A ball float holds up the cable of a pool robot, and it must keep at least 0.3 N of lift even if its shell leaks. This part goes inside. The shell's cavity is egg-shaped, 46 mm across and 58 mm long, and the 7 mm cable runs along its long axis. Four screw bosses join the shell's halves; their nearest sides stand 12.2 mm from the plane that contains the cable and the direction of the screws. The cable's end is still bare when this part is fitted. Pool water and sun-warmed plastic surround it, and 20,000 are needed a year.

Lift after a leak has to come from volume that water can't enter, so the core is closed-cell foam, shaped in a shut mould round a pin.

It follows the cavity with 0.4 mm of room and is cut flat on two sides, 23 mm apart. That clears the bosses by about 0.7 mm and avoids four separate pockets.

The volume is about 40 cm³. At 55 kg/m³ the foam weighs 2 g, which leaves a lift of about 0.37 N when the shell is full of water.

A 7 mm hole runs through the long axis for the cable. There is no slit: the core is threaded over the bare end and can't fall off while the shell is closed round it. The shell, not the foam, has to grip the cable.

The model, in CadQuery:

```python
"""Float core."""

import cadquery as cq

LEAD_D = 7
BALL_R = 25
BALL_H = 62


def egg(wall=0):
    r, h = BALL_R - wall, BALL_H / 2 - wall
    return (
        cq.Workplane("XY")
        .moveTo(0, -h)
        .ellipseArc(r, h, -90, 90)
        .close()
        .revolve(360, (0, 0), (0, 1))
    )


core = egg(2.4).intersect(cq.Workplane("XY").box(23, 80, 80))
core = core.cut(cq.Workplane("XZ").circle(LEAD_D / 2).extrude(40, both=True))

result = core
```
